This piece joins a robot's forearm to its tilting tool housing. Measure from the point where the two axes cross, x forward and y left. The forearm ends at x −222, with a 70 mm spigot 5 mm long, eight M5 screws on a 102 mm circle and a 5 mm dowel 51 mm above the axis. The leads come through the spigot in a rubber gland, whose 70 mm head, 3 mm thick, lies between the spigot's end and this piece. The tool housing is 92 mm wide and tilts ±135°, sweeping up to 110 mm behind the cross axis. On the right, a reducer with an 88 mm nose and a 110 mm flange, seated at y −64 by eight M4 screws on a 100 mm circle, turns it. On the left runs a 75 × 95 × 10 mm bearing. A 60 mm square motor lies crosswise near x −160 and drives by a belt outside the reducer. Covers made to suit close both sides. Peak tilting torque is 127 N·m; splash water; 1,000 yearly, as light as possible.

The tool housing needs support on both sides, so this is a fork. It hangs at the far end of the robot, so it is aluminium, A356. One core forms the motor room, the reducer's pocket and the way in for the leads, which milling from a block would turn into chips.

The fork is 96 mm wide at its narrowest, 2 mm clear of the housing on each side, and its throat lies 118 mm behind the axis, 8 mm beyond the sweep. The right cheek is 16 mm thick under the reducer's flange, with M4 threads right through. The left is 14 mm, enough for the 10 mm bearing and a lip behind it.

Reducer and bearing share one axis, so both seats are bored in one set-up. The reducer's flange lies in a 14 mm deep pocket with a 10 mm rim, on which the cover seals. The belt runs outside that, under the cover.

Walls draw at 1.5°. The rear face has a 70 mm bore, 8 mm deep for the spigot and the gland's head, and a hole for the dowel, which sets the angle.

The part in build123d (millimetres):

```python
"""Wrist body."""

import functools
import math
from typing import NamedTuple
from build123d import *

STOCK = 3  # machining stock on castings
DRAFT, BLEND = 1.5, 5  # of castings
LEAD_IN = 0.5  # chamfer on bores, spigots and shaft ends
TIGHT = 0.03  # taken off the N7 bores that ball bearings are pressed into
DRILL_POINT = 140
PITCH = {3: 0.5, 4: 0.7, 5: 0.8, 6: 1, 8: 1.25, 10: 1.5, 12: 1.75, 16: 2}


def up(z, x=0, y=0):
    return Plane((x, y, z), x_dir=(1, 0, 0), z_dir=(0, 0, 1))


def left(y, x=0, z=0):
    return Plane((x, y, z), x_dir=(1, 0, 0), z_dir=(0, 1, 0))


def right(y, x=0, z=0):
    return Plane((x, y, z), x_dir=(1, 0, 0), z_dir=(0, -1, 0))


def front(x, y=0, z=0):
    return Plane((x, y, z), x_dir=(0, 1, 0), z_dir=(1, 0, 0))


def back(x, y=0, z=0):
    return Plane((x, y, z), x_dir=(0, 1, 0), z_dir=(-1, 0, 0))


def polar(radius, angle):
    return radius * math.cos(math.radians(angle)), radius * math.sin(math.radians(angle))


def circle_of(pcd, count, start=None):
    return tuple(polar(pcd / 2, (180 / count if start is None else start) + 360 * k / count) for k in range(count))


class Holes(NamedTuple):
    """A pattern of like holes that go into a face; the face's z points out of the metal."""

    face: Plane
    spots: tuple
    d: float
    depth: float
    kind: str = "drilled"  # or "tapped", "reamed"
    blind: bool = False
    sink: tuple = ()  # counterbore or spot face: diameter, depth
    pitch: float = 0
    passage: float = 0  # how deep the tap drill of a port goes on
    point: float = DRILL_POINT

    @property
    def drilled(self):
        """Depth of the full diameter of the drill."""
        return self.passage or self.depth + self.blind * (3 * self.pitch if self.kind == "tapped" else 1.5 * (self.kind == "reamed"))

    @property
    def from_behind(self):
        """The same through holes, as drilled from their other end."""
        face = Plane(self.face.offset(-self.depth).origin, self.face.x_dir, -self.face.z_dir)
        return self._replace(face=face, spots=tuple((x, -y) for x, y in self.spots), sink=())

    @property
    def seats(self):
        """Where the screw heads bear."""
        return [self.face.location * Pos(x, y, -self.sink[1] if self.sink else 0) for x, y in self.spots]


def tapped(face, spots, size, depth, blind=True, pitch=0):
    return Holes(face, spots, size, depth, "tapped", blind, pitch=pitch or PITCH[size])


class Bore(NamedTuple):
    """A stepped bore: (diameter, depth) from the face inward; the diameters in fits are finished to IT7 and have a lead-in."""

    face: Plane
    steps: tuple
    fits: tuple = ()


class Flat(NamedTuple):
    """A machined face: all that stands up to `over` above this rounded rectangle is milled away."""

    face: Plane
    length: float
    width: float
    radius: float
    over: float = 8


def disc(face, d, over=8):
    return Flat(face, d, d, d / 2, over)


def mark(floor, across=False):
    """A zero mark: a notch in a rim, which lies in line with its mate on the next link when the axis stands at zero."""
    return Flat(floor, *((MARK_W, MARK_L) if across else (MARK_L, MARK_W)), 2, MARK_DEPTH + 2)


MARK_W, MARK_L, MARK_DEPTH = 5, 9, 5  # a 5 mm key drops into both notches


class StrainWave(NamedTuple):
    """Strain wave reducer with crossed-roller bearing. The back of its flange is z = 0, and the output looks to +z."""

    name: str
    d: float
    flange: float
    rear: tuple
    nose: tuple
    case_bolts: tuple
    case_bolt: int
    output: float
    output_z: float
    output_bolts: tuple
    output_bolt: int
    thread: float
    ring_d: float
    ratio: float
    grams: float
    output_pins: tuple = ()


J5_REDUCER = StrainWave("J5 strain wave reducer size 25", 110, 10, (110, 0), (88, 14), circle_of(100, 8), 4, 72, 31, circle_of(42, 10, 0), 6, 8, 74, 50, 1100, circle_of(58, 2))
RING_BEARING = (75, 95, 10)  # 6815-2RS
RING_BEARING_SEAT = RING_BEARING[1] - TIGHT
WRIST_BACK = -222
END_FLANGE_R = 57
WRIST_SPIGOT, WRIST_SPIGOT_L, WRIST_BOLTS = 70, 5, circle_of(102, 8)
WRIST_GLAND_HEAD = 3
WRIST_PIN, WRIST_PIN_L, WRIST_PIN_Z = 5, 12, 51  # clocks the wrist on the forearm
WRIST_OUTLINE = ((0, 0, 66), (-170, 18, 40), (-170, -18, 40))  # x, z, radius of the side view's arcs
WRIST_RIGHT, WRIST_LEFT, WRIST_RIM, BELT_FLOOR = -78, 62, 10, -64
FORK_HALF = 48
FORK_THROAT = -118
J5_MOTOR_X = -159.7  # centre distance of a 450-5M toothed belt on pulleys of 32 and 20 teeth
MOTOR_PLATE_SCREWS = ((-6, 39), (18, 39), (-6, -39), (18, -39))
TENSION_X = -108
COVER_SCREWS = tuple((x, s * z) for s in (1, -1) for x, z in (polar(61, 28), polar(61, 92), (-92, 56.7), (-170 + polar(35, 128)[0], 18 + polar(35, 128)[1])))
CLIP_REACH = 7.5
CHEEK_CLIP = (-52, 44)
WRIST_RIGHT_FLAT = Flat(right(WRIST_RIGHT, -75), 310, 150, 10, 8)
WRIST_LEFT_FLAT = Flat(left(WRIST_LEFT, -75), 310, 150, 10, 8)
WRIST_J5_SEAT = Bore(right(WRIST_RIGHT), ((112, BELT_FLOOR - WRIST_RIGHT), (J5_REDUCER.nose[0], 32)), (J5_REDUCER.nose[0],))
WRIST_J5_HOLES = tapped(right(BELT_FLOOR), J5_REDUCER.case_bolts, 4, -FORK_HALF - BELT_FLOOR, blind=False)
WRIST_PLATE_FLAT = Flat(right(BELT_FLOOR, -144), 110, 95, 28, 6)
WRIST_PLATE_HOLES = tapped(right(BELT_FLOOR, J5_MOTOR_X), MOTOR_PLATE_SCREWS, 4, 8)
WRIST_TENSION_HOLES = tapped(right(BELT_FLOOR, TENSION_X), ((0, -9), (0, 9)), 4, 8)
WRIST_BEARING_SEAT = Bore(left(WRIST_LEFT), ((RING_BEARING_SEAT, RING_BEARING[2]), (88, 16)), (RING_BEARING_SEAT,))
WRIST_COVER_HOLES = [tapped(face, COVER_SCREWS, 4, 8) for face in (right(WRIST_RIGHT), left(WRIST_LEFT))]
WRIST_BACK_FLAT = disc(back(WRIST_BACK), 130, 6)
WRIST_BACK_BORE = Bore(WRIST_BACK_FLAT.face, ((WRIST_SPIGOT, WRIST_SPIGOT_L + WRIST_GLAND_HEAD),), (WRIST_SPIGOT,))
WRIST_BACK_HOLES = tapped(WRIST_BACK_FLAT.face, WRIST_BOLTS, 5, 15)
WRIST_DOWEL = Holes(back(WRIST_BACK, z=WRIST_PIN_Z), ((0, 0),), WRIST_PIN, WRIST_PIN_L / 2, "reamed", True)
WRIST_MARK = mark(up(WRIST_OUTLINE[0][2] - MARK_DEPTH, y=-FORK_HALF - 3), across=True)
WRIST_CLIP_HOLES = tapped(left(WRIST_LEFT, CHEEK_CLIP[0]), circle_of(2 * (CHEEK_CLIP[1] - CLIP_REACH), 2), 3, 7.5)
WRIST_GUIDE_HOLE = tapped(up(WRIST_OUTLINE[0][2]), ((-30, -58),), 6, 12)._replace(sink=(12, 2))  # for a cable guide; a screw blanks it


def turned(profile, at=Plane.XY):
    """A body of revolution about the plane's z, from (radius, z) corners."""
    with BuildPart() as body:
        with BuildSketch(Plane.XZ):
            Polygon(*profile, align=None)
        revolve(axis=Axis.Z)
    return at.location * body.part


def ring(inner, outer, z0, z1, at=Plane.XY):
    return turned([(inner / 2, z0), (outer / 2, z0), (outer / 2, z1), (inner / 2, z1)], at)


def wrapped(circles, inset=0.0):
    """The outline that a band takes round circles (x, y, radius), listed anticlockwise."""
    circles = [(Vector(x, y), r - inset) for x, y, r in circles]
    ways = []
    for (a, ra), (b, rb) in zip(circles, [*circles[1:], circles[0]]):
        ways.append(math.degrees(math.atan2((b - a).Y, (b - a).X) - math.acos((ra - rb) / (b - a).length)))
    edges = []
    for k, (centre, r) in enumerate(circles):
        start, sweep_angle = ways[k - 1], (ways[k] - ways[k - 1]) % 360
        points = [centre + Vector(*polar(r, start + f * sweep_angle)) for f in (0, 0.5, 1)]
        following, radius = circles[(k + 1) % len(circles)]
        edges += [Edge.make_three_point_arc(*points), Edge.make_line(points[2], following + Vector(*polar(radius, ways[k])))]
    return Face(Wire(edges))


def ridge(plane, a, b, reach=140):
    """A slab from a to b along the plane's x, whose two faces have draft both ways along the plane's y."""
    lean = reach * math.tan(math.radians(DRAFT))
    with BuildPart() as slab:
        with BuildSketch(plane):
            Polygon((a, 0), (a + lean, -reach), (b - lean, -reach), (b, 0), (b - lean, reach), (a + lean, reach), align=None)
        extrude(amount=1000, both=True)
    return slab.part


def drafted(outline, plane, above, below=0.0):
    """An outline on the parting, drawn out both ways with draft. outline(inset) gives its face."""
    slope = math.tan(math.radians(DRAFT))
    halves = [Solid.make_loft([(plane.offset(z) * outline(abs(z) * slope)).outer_wire() for z in (0, end)], ruled=True) for end in (above, -below) if end]
    return halves[0].fuse(*halves[1:]) if halves[1:] else halves[0]


def slab(x0, x1, y0, y1, radius):
    """A rounded rectangle for drafted()."""
    return lambda inset: wrapped([(x, y, radius) for x, y in ((x1 - radius, y1 - radius), (x0 + radius, y1 - radius), (x0 + radius, y0 + radius), (x1 - radius, y0 + radius))], inset)


def face_off(*flats):
    for flat in flats:
        with BuildSketch() as outline:
            Circle(flat.radius) if flat.length == 2 * flat.radius else RectangleRounded(flat.length, flat.width, flat.radius)
        extrude(flat.face * outline.sketch, amount=flat.over, dir=flat.face.z_dir, mode=Mode.SUBTRACT)


def bore(*bores):
    for face, steps, fits in bores:
        profile, z = [(0, 0)], 0
        for d, depth in steps:
            profile += [(d / 2 + LEAD_IN, z), (d / 2, z - LEAD_IN)] if d in fits else [(d / 2, z)]
            profile.append((d / 2, z := -depth))
        add(turned([*profile, (0, z)], face), mode=Mode.SUBTRACT)


def drill(*patterns, above=0.0):
    """Drills, taps, reams and counterbores; `above` also clears a cast or round surface that stands over the face."""
    cuts = []
    for holes in patterns:
        r, profile = holes.d / 2, [(0, above)]
        if holes.sink:
            profile += [(holes.sink[0] / 2, above), (holes.sink[0] / 2, -holes.sink[1]), (r, -holes.sink[1])]
        else:
            profile.append((r, above))
        profile.append((r, -holes.depth))
        if holes.blind:
            core = {"tapped": round((holes.d - holes.pitch) * 10) / 20, "reamed": r - 0.1, "drilled": r}[holes.kind]
            profile += [(core, -holes.depth), (core, -holes.drilled)] if core < r else []
            profile.append((0, -holes.drilled - core / math.tan(math.radians(holes.point / 2))))
        else:
            profile.append((0, -holes.depth))
        tool = turned(profile)
        cuts += [holes.face.location * Pos(x, y) * tool for x, y in holes.spots]
    add(cuts, mode=Mode.SUBTRACT)


@functools.cache
def wrist_outside():
    with BuildPart() as wrist:
        extrude(right(0) * wrapped(WRIST_OUTLINE), amount=100, both=True)
        add(ridge(front(0), WRIST_RIGHT - STOCK - 1.5, WRIST_LEFT + STOCK + 1.5), mode=Mode.INTERSECT)
        add(turned([(0, WRIST_BACK - STOCK - 2), (END_FLANGE_R, WRIST_BACK - STOCK + 1), (END_FLANGE_R, -196), (END_FLANGE_R - 5, -165), (0, -165)], front(0)))
        fillet(wrist.edges(Select.NEW), BLEND)
        fork = slab(FORK_THROAT, 120, -FORK_HALF, FORK_HALF, 16)
        add(drafted(lambda inset: fork(-inset), Plane.XY, 80, 80), mode=Mode.SUBTRACT)
    return wrist.part


@functools.cache
def wrist_core():
    floor, rear = BELT_FLOOR - STOCK, WRIST_OUTLINE[1:]
    with BuildPart() as core:
        extrude(right(floor) * wrapped(((0, 0, WRIST_OUTLINE[0][2] - 2), *rear), WRIST_RIM), amount=45)
        extrude(right(95) * wrapped((*rear, (FORK_THROAT - 17, -38, 20), (FORK_THROAT - 17, 38, 20)), WRIST_RIM + 0.5), amount=95 + 50)
        with BuildSketch(right(-40, J5_MOTOR_X)):
            RectangleRounded(68, 66, 8)
        extrude(amount=40)
        add(ring(0, J5_REDUCER.nose[0] - 2 * STOCK, -80, 95, left(0)))
        add(ring(0, WRIST_SPIGOT - 2 * STOCK, WRIST_BACK - 40, -180, front(0)))
    return core.part


@functools.cache
def make_wrist_body():
    with BuildPart() as wrist:
        add(wrist_outside())
        add(wrist_core(), mode=Mode.SUBTRACT)
        face_off(WRIST_RIGHT_FLAT, WRIST_LEFT_FLAT, WRIST_PLATE_FLAT, WRIST_BACK_FLAT, WRIST_MARK)
        bore(WRIST_J5_SEAT, WRIST_BEARING_SEAT, WRIST_BACK_BORE)
        drill(WRIST_J5_HOLES, WRIST_PLATE_HOLES, WRIST_TENSION_HOLES, *WRIST_COVER_HOLES, WRIST_BACK_HOLES, WRIST_DOWEL, WRIST_CLIP_HOLES, WRIST_GUIDE_HOLE)
    return wrist.part


result = make_wrist_body()
```
